- Job: holds two horizontal chassis plates of an indoor robot apart, with a left and a right one at each end of the base.
- Datum: the lower plate's top face. The upper plate's underside lies 176 mm above it.
- Lower plate: 3 mm thick, with a 6.6 mm hole on the axis; an M6 x 12 screw comes from below.
- Upper plate: 6 mm thick, with the same hole; an M6 x 16 screw comes from above.
- Load: up to 175 N along the axis, push or pull, when somebody pulls on the robot's arch.
- Room: the edge of a steel channel passes 13 mm from the axis. The plastic skirt's ledge comes nearer, to 8.2 mm from the axis, between 113 and 116 mm above the datum.
- Indoors, with occasional damp from disinfectant mist.
- 1,200 a year.

The length is given: 176 mm between the plates. What remains is the bar and its threads.

I use 12 mm round bar, which leaves 3 mm of steel round an M6 thread and stays 7 mm clear of the channel and 2.2 mm clear of the skirt's ledge. A 16 mm bar would all but touch the ledge. At the threaded ends 175 N acts on 85 mm², so about 2 MPa; strength doesn't decide the diameter.

The screws reach 9 mm in from below and 10 mm from above. Both ends are therefore tapped 12 mm deep, with the drill running on beyond, so neither screw bottoms before it clamps.

Free-cutting steel suits a piece that is only faced, chamfered 0.4 mm and tapped. Turned end faces stand square to the axis, so each bar stands upright and bears all round. Equal lengths keep the plates parallel, so all four are faced to 176 mm within 0.1 mm. Zinc plating is enough against indoor damp.

CAD program (CadQuery, mm):

```python
"""Spacer."""

import cadquery as cq

TAP_DRILL = {3: 2.5, 4: 3.3, 5: 4.2, 6: 5.0}
PLATE_Z = 27
PLATE_T = 3
UPPER_Z = 206
FLOOR = PLATE_Z + PLATE_T
SPACER_D = 12


def spun(profile):
    """The solid that a profile of (radius, z) sweeps about z."""
    return cq.Workplane("XZ").polyline(profile).close().revolve(360, (0, 0, 0), (0, 1, 0))


def tapped(m, depth):
    """A blind tapped hole, going down from z = 0."""
    r, core = m / 2, TAP_DRILL[m] / 2
    return spun([(0, 0), (r, 0), (r, -depth), (core, -depth), (core, -depth - 3), (0, -depth - 3 - 0.6 * core)])


SPACER_L = UPPER_Z - FLOOR
THREAD_DEPTH = {3: 8, 4: 10, 5: 14, 6: 12}
d = SPACER_D
length = SPACER_L
m = 6
depth = THREAD_DEPTH[6]

hole = tapped(m, depth)
bar = (
    cq.Workplane("XY")
    .circle(d / 2)
    .extrude(length)
    .faces("<Z or >Z")
    .edges()
    .chamfer(0.4)
    .cut(hole.translate((0, 0, length)))
    .cut(hole.rotate((0, 0, 0), (1, 0, 0), 180))
)

result = bar
```
